Six cylinder and link pins on each head, all 24.9 mm in diameter and made of 42CrMo4, must neither turn nor creep out of their lugs. Design the plate that is welded to the pin's end and bolted to the lug.

The pin stands 10 mm out of the lug's face. A hole tapped M10 in the lug is 55 mm from the pin's centre. The bolt is 16 mm long under its hexagon head, which measures 16 mm across flats, and it needs about 10 mm of thread.

The hardest-worked pin can carry about 90 kN in a greased eye. With friction of 0.1 that tries to turn it with 110 N·m. Mud and vibration are constant. At 12 heads a year we use 72.

A flat plate is enough: 110 N·m on a 55 mm arm is only 2 kN at the bolt. It is cut from 6 mm S355, which welds easily. The pin's 42CrMo4 does not: its end must be preheated to about 250 °C and cool slowly after welding, or it may crack beside the weld.

Six millimetres also suits both neighbours. The pin then stands 4 mm out of the plate, which leaves a step for a fillet weld all round, and the 16 mm bolt has 10 mm left for its thread.

The pin's hole is 25.2 mm, so the plate drops on without force. The bolt's hole is 11 mm, which takes up small errors of angle and distance after welding.

The outline is two round ends joined by tangents. Round the pin the radius is 23.5 mm, with about 11 mm of steel outside the hole for the weld. Round the bolt it is 15 mm, enough to carry the whole hexagon head. The plate is symmetrical, so it can't be welded on the wrong way up.

The model, in OpenSCAD:

```openscad
// Ram flag.

$fn = 96;

PLAY = 0.1;
SLIP = 0.3;
PIN = 25;
CLEAR_10 = 11;  // clearance hole
FLAG_T = 6;
FLAG_REACH = 55;

eps = 0.01;

// Two round ends joined by their tangents.
module taper(a, ra, b, rb) {
    hull() {
        translate(a) circle(ra);
        translate(b) circle(rb);
    }
}

module hole(d, spot) {
    translate([spot[0], spot[1], -eps])
        cylinder(d = d, h = FLAG_T + 2 * eps);
}

difference() {
    linear_extrude(FLAG_T)
        taper([0, 0], PIN / 2 + 11, [FLAG_REACH, 0], 15);
    hole(PIN - PLAY + SLIP, [0, 0]);
    hole(CLEAR_10, [FLAG_REACH, 0]);
}
```
